- Closes the lower end of a table leg and holds its levelling foot.
- The leg: square tube, 80 clear inside, inner corners R3. The other end already has its head plate, where one M16 hole opens into the tube, and this part stays in for good.
- The foot: an M24 x 3 spindle on the tube's axis, screwed in from below. It needs one diameter of engaged thread. A lock nut, 36 across flats, is jammed against the lower face.
- Load: 19.6 kN upward through the thread, and 2 kN sideways up to 69 below the lower face.
- The leg is powder coated once this part is in.
- Yearly need: 1,200.

One diameter of M24 means 24 mm of thread. A 25 mm plate gives that after a 1 mm countersink, which is on the lower face, where the spindle enters. On half the thread's cylinder, pi x 22 x 24/2 = 829 mm², the upward load makes about 24 MPa. The sideways load tilts the spindle with 2,000 x (69 + 13) = 164,000 Nmm about the thread's middle, and adds at most 164,000/(pi x 11² x 24/2) = 36 MPa. Together that is 60 MPa, under half of the 130 or so at which S235 yields in shear, so S235 is enough.

The plate is a plug, 78.5 square, for an opening of 80. It is laid against two of the tube's walls, with all 1.5 of play on the other two. Its outline is therefore 0.75 off centre from the thread, which puts the thread on the leg's axis. R5 corners clear the tube's R3.

It is plasma cut, then drilled and tapped before it is welded in. Above, the leg is open only through an M16 hole, so chips made later would be hard to get out. The thread is masked for coating.

The model, in build123d:

```python
"""Bottom plate."""

from build123d import *

TUBE = 90
TUBE_WALL = 5
BOTTOM_T, BOTTOM_PLAY, BOTTOM_R = 25, 1.5, 5  # a plug in the tube's end, laid against two of its walls
LEAD_IN = 1  # countersink of the tapped hole
THREAD_D = 24

plug = TUBE - 2 * TUBE_WALL - BOTTOM_PLAY
with BuildPart() as bottom:
    with BuildSketch():
        with Locations((-BOTTOM_PLAY / 2, -BOTTOM_PLAY / 2)):
            RectangleRounded(plug, plug, BOTTOM_R)
    extrude(amount=BOTTOM_T)
    with Locations(-Plane.XY):
        CounterSinkHole(THREAD_D / 2, THREAD_D / 2 + LEAD_IN, counter_sink_angle=90)  # M24

result = bottom.part
```
